The body of a folding light panel, which must also cool it. Three panels fold round one column; 90,000 bodies a year. Depths are from the panel's middle plane, widths from its centre line.

- LED board: 94.4 x 27 x 1 mm, fixed with 0.2 mm thermal tape. It gives off about 3.3 W and should be fitted from the light side.
- Diffuser: 94.4 x 32 x 1.5 mm, with no fasteners of its own.
- One end cap is held by two 2.2 mm screws at mid-depth, 17.4 mm to each side. The other has two bonded tongues, 1.8 mm thick, 5.6 mm deep and 8 mm long, 14 mm to each side.
- Folded, the light side faces the column, whose face lies 6.15 mm from the middle plane. There the next panel leaves 22.5 mm to each side; this grows by 1.7 mm for every millimetre outward.
- Rooms reach 35 °C.

Everything here runs lengthwise, so one 6063 extrusion, sawn to 95 mm and anodised, replaces a housing and a separate heat sink.

The board is pressed onto a 1.6 mm back wall. Without the light side, the outer surface is about 66 cm²; at 10 W/m²K, 3.3 W warms it by some 50 K. In a 35 °C room that would be 85 °C. Hands grip this metal to set the panel, and for that it should stay below about 60 °C: at 3.3 W the body would be some 25 K too hot and could burn. So the designer of the lamp's control is asked to hold each board to 1.6 W of heat, which about halves the full light; that warms the body by 24 K, to 59 °C. With only 1 K to spare, this has to be tested.

The window is 28 mm wide, so the 27 mm board goes in through it. Slots beside the window, 1.8 mm high and 32.4 mm apart at their ends, take the diffuser from one end, and the end caps then trap it. The channel behind is 30 mm wide, and its sides locate the tongues.

The body is 48 x 12 mm. Square edges would reach 24 mm at the column's face, where there is room for about 22.5 mm. Bevelled edges bring that side down to 19.5 mm. Open screw ports at 17.4 mm come with the section, and hollows beside them keep the walls thin.

The model, in CadQuery:

```python
"""Panel back."""

import cadquery as cq

panel_w = 48
panel_t = 12
root_len = 20
back_len = 95
back_wall = 1.6
window_w = 28
cap_screw_y = 17.4
diffuser_w = 32
diffuser_t = 1.5
slot_play = 0.3
ledge_y = 15


def across(x):
    """The workplane across x that looks along +x, with z up."""
    return cq.Workplane("YZ", origin=(x, 0, 0))


def both_sides(half):
    return half + [(-x, y) for x, y in reversed(half)]


def panel_body():
    y, z = panel_w / 2, panel_t / 2
    return (
        across(root_len)
        .polyline(both_sides([(y - 4.5, -z), (y, -1.5), (y, 2), (y - 7, z)]))
        .close()
        .extrude(back_len)
        .edges("|X")
        .fillet(2)
    )


z, slot = panel_t / 2, diffuser_w / 2 + 0.2
over_lip = -z + 1.3
over_diffuser = over_lip + diffuser_t + slot_play

screw_boss = across(root_len).center(cap_screw_y, 0).circle(2.1).extrude(back_len)
voids = (
    across(root_len)
    .polyline([(17.4, 4.25), (22.7, 1.2), (22.7, -1), (19, over_lip), (17.4, over_lip)])
    .close()
    .extrude(back_len)
    .cut(screw_boss)
)

channel = (
    across(root_len)
    .polyline(both_sides([(window_w / 2, -z), (window_w / 2, over_lip), (slot, over_lip), (slot, over_diffuser), (ledge_y, over_diffuser),
                          (ledge_y, z - back_wall)]))
    .close()
    .extrude(back_len)
)

# open screw ports
ports = (
    across(root_len)
    .pushPoints([(-cap_screw_y, 0), (cap_screw_y, 0)])
    .circle(0.85)
    .extrude(back_len)
)
port_slots = across(root_len).rect(2 * cap_screw_y, 0.9).extrude(back_len)

grooves = (
    across(root_len)
    .pushPoints(both_sides([(11, z + 0.25), (14, z + 0.25)]))
    .circle(0.6)
    .extrude(back_len)
)

result = (
    panel_body()
    .cut(channel)
    .cut(voids)
    .cut(voids.mirror("XZ"))
    .cut(ports)
    .cut(port_slots)
    .cut(grooves)
)
```
